- Carries the drive's push and pull out of a dry tube to an underwater claw, through a seal. Stroke 17 mm; 1,500 a year.
- Datum: the back face of the clevis at its front end, which has a centring hole 5 mm across and 2.6 mm deep. Distances run rearward.
- Bush: 8 mm bore, 5 mm long, its front edge 8 mm back when shut and 25 mm when open.
- Seal: X-ring 7.65 x 1.78 in an 11 mm gland, 14 mm back when shut and 31 mm when open. A wiper sits ahead of the bush. The rod is pushed through all three from the front.
- Thrust tube: 8 mm bore, its mouth 34.5 mm back, 17 mm deep. A 3 mm cross pin lies 42.5 mm back.
- Loads: 2 kN along the rod; 373 N sideways, 36 mm ahead of the bush, if one jaw is blocked.
- Salt water and sand outside.

The side load decides the diameter: 373 N x 36 mm = 13.4 N m, and a solid 7.96 mm rod has a section modulus of 49.5 mm³, so it sees 270 MPa. That calls for cold-drawn 316, with 400 MPa proof stress. A 6.5 mm rod would see about 500 MPa and bend.

It is turned, then polished for the X-ring and passivated. A coat could chip under sand and cut the seal.

- **Front:** a 4.96 mm nose, 2.2 mm long, centres the clevis for welding.
- **Tail:** 16 mm sits in the thrust tube, with a 3.02 mm cross hole for the pin.
- **Seal safety:** the tail goes through the seals first, so it tapers by 0.6 mm a side. Round the cross hole the rod is necked to 7.3 mm, which keeps the hole's edge off the seal lips. The full-diameter lands on both sides of the neck hold the rod straight in its seat.

CAD program (build123d, mm):

```python
"""Push rod. Solid, and of its full diameter from the clevis into the thrust tube.

z = 0 is the end of the tail, and z points to the claw; the clevis's back face, from which the brief counts rearward, is at z = ROD_L = 50.5.
"""

from math import dist, radians, tan
from build123d import *

CAP_FLANGE, REAR_TUBE_L, RING_FLANGE, FRONT_TUBE_L, HEAD_FLANGE = 5, 172, 3, 149, 3
LEAD_IN = 0.3
PIVOT_X, PIVOT_AHEAD = 17, 21
LIP_T = 1
WIPER_GROOVE_L = 2.15
WEB_T = 0.85
ROD_BUSH_L = 5
GLAND_L = 2
WIPER_FLOOR = HEAD_FLANGE - LIP_T - WIPER_GROOVE_L
BUSH_FLOOR = WIPER_FLOOR - WEB_T
GLAND_FLOOR = BUSH_FLOOR - ROD_BUSH_L - GLAND_L
KEEPER_T = 2.5
OPEN_ANGLE, RATED_ANGLE = 45, 39
STROKE, RATED_STROKE = (PIVOT_X * tan(radians(angle)) for angle in (OPEN_ANGLE, RATED_ANGLE))
CLEVIS_BACK = 14
ROD_D = 7.96
NOSE_D = 4.96
NOSE_L = 2.2
TAIL_L, TAIL_LEAD, TAIL_LEAD_L = 16, 0.6, 1.6  # the rod's seat in the thrust tube, and its lead-in for the seals
TAIL_NECK_D, TAIL_NECK_L, TAIL_RAMP = 7.3, 4, 1.2  # keeps the pin hole's edge off the seals on their way over it
GUIDE_PIN_SLIP = 3.02
Y_RING = CAP_FLANGE + REAR_TUBE_L
Y_FRONT_TUBE = Y_RING + RING_FLANGE
Y_HEAD = Y_FRONT_TUBE + FRONT_TUBE_L
Y_PIVOT = Y_HEAD + PIVOT_AHEAD
Y_CROSS_PIN = Y_PIVOT + STROKE
Y_GLAND = Y_HEAD + GLAND_FLOOR
Y_STOP = Y_GLAND - KEEPER_T
Y_ROD = Y_STOP - TAIL_L
ROD_L = Y_CROSS_PIN - CLEVIS_BACK - Y_ROD


def chamfered(*corners):
    """A turned outline of (radius, z); a third number chamfers that corner."""
    points = []
    for k, corner in enumerate(corners):
        if len(corner) == 2:
            points.append(corner)
            continue
        r, z, size = corner
        for other in (corners[k - 1], corners[(k + 1) % len(corners)]):
            part = size / dist((r, z), other[:2])
            points.append((r + (other[0] - r) * part, z + (other[1] - z) * part))
    return points


def half_section(*corners):
    with BuildSketch(Plane.XZ) as section:
        with BuildLine():
            Polyline(*chamfered(*corners), close=True)
        make_face()
    return section.sketch


ACROSS = Rot(90, 0, 0)


def rod_tail():
    """The lead-in, and the neck between the two lands that sit in the thrust tube"""
    r, neck, low, high = ROD_D / 2, TAIL_NECK_D / 2, (TAIL_L - TAIL_NECK_L) / 2, (TAIL_L + TAIL_NECK_L) / 2
    return [(r - TAIL_LEAD, 0), (r, TAIL_LEAD_L), (r, low - TAIL_RAMP), (neck, low), (neck, high), (r, high + TAIL_RAMP)]


with BuildPart() as rod:
    revolve(half_section((0, 0), *rod_tail(), (ROD_D / 2, ROD_L), (NOSE_D / 2, ROD_L), (NOSE_D / 2, ROD_L + NOSE_L, LEAD_IN), (0, ROD_L + NOSE_L)), Axis.Z)
    with Locations(Pos(0, 0, TAIL_L / 2) * ACROSS):
        Hole(GUIDE_PIN_SLIP / 2)

result = rod.part
```
